At the lower end of a gear motor's shaft a pinion is held by friction. This part carries the pinion and squeezes it from below.

All heights are from the shaft's end, upward.
- Shaft: 12 mm, with a 4 mm key from 1.2 to 15.2 mm that stands 1.5 mm proud.
- Carried stack: a bronze washer, the pinion (20 mm bore, 8 mm wide) and a second washer, from 0.95 to 10.95 mm. The washers are 1 mm thick, with a bore of 20.3 mm and an outside of 26 mm.
- A sprung ring presses on top of the stack with 1,500 N, and must still do so when the washers have lost nearly 0.5 mm.
- From below, an M4 screw in the shaft's end pushes the part up through a washer of 15 mm outside. The screw sets the spring force, so its washer mustn't reach the shaft.
- Slip torque up to 3.6 N m; grease.
- 60 a year.

I turn a flanged sleeve from C45 bar. The 26 mm flange supports the whole lower washer, and a barrel of 19.96 mm centres the pinion with 0.04 mm of running play.

The flange is 2.5 mm thick. The washer presses about 1.6 mm outside the barrel: 1,500 x 1.6 over a circumference of 63 mm is 38 N mm per mm, or 37 MPa in bending.

The sleeve is 12 mm long. Its lower end stands 1.55 mm below the shaft's end, which is the screw's travel for setting the springs. Its upper end stops 0.5 mm short of the sprung ring, so the ring can follow the washers as they wear. Its springs are pressed in by only 0.6 mm in all, so 0.5 mm of wear would take most of the 1,500 N: the screw must be turned up to restore it, and 1.05 mm of its travel is then left.

The keyway is broached through, 1.8 mm deep, and leaves a wall in the barrel of 2.2 mm over its middle and 1.9 mm at its corners. Small chamfers at the top lead in the shaft and the pinion.

CAD program (OpenSCAD, mm):

```openscad
// Slip hub, flange down. The solid's z = 0 is its lower end, 1.55 mm below the shaft's end;
// the values named _z count from the machine's floor.

$fn = 96;
eps = 0.01;

lead_in = 0.5;
small_lead_in = 0.3;
thrust_washer = [8.1, 21, 1];  // AS0821
key = [4, 2.5, 1.8];  // DIN 6885 for a 12 mm shaft: width, depth in the shaft, depth in the hub
base_z = 2;
floor_t = 9;
floor_z = base_z + floor_t;
post_recess = 2;
post_z = floor_z - post_recess;
gear_z = post_z + thrust_washer[2];
pinion_w = 8;
pinion_bore = 20;
shaft_d = 12;
slip_d = 26;
slip_flange_t = 2.5;
slip_play = 0.04;
slip_gap = 0.5;
friction_washer = [20.3, slip_d, 1];
slip_hub_z = gear_z - friction_washer[2] - slip_flange_t;
slip_ring_z = gear_z + pinion_w + friction_washer[2];
slip_hub_h = slip_ring_z - slip_gap - slip_hub_z;
barrel_r = (pinion_bore - slip_play) / 2;

module keyway_sketch() {
    translate([0, -key[0] / 2])
        square([shaft_d / 2 + key[2], key[0]]);
}

module hub() {
    difference() {
        rotate_extrude()
            polygon([
                [shaft_d / 2, 0],
                [slip_d / 2, 0],
                [slip_d / 2, slip_flange_t],
                [barrel_r, slip_flange_t],
                [barrel_r, slip_hub_h - small_lead_in],
                [barrel_r - small_lead_in, slip_hub_h],
                [shaft_d / 2 + lead_in, slip_hub_h],
                [shaft_d / 2, slip_hub_h - lead_in]
            ]);
        translate([0, 0, -eps])
            linear_extrude(slip_hub_h + 2 * eps)
                keyway_sketch();
    }
}

hub();
```
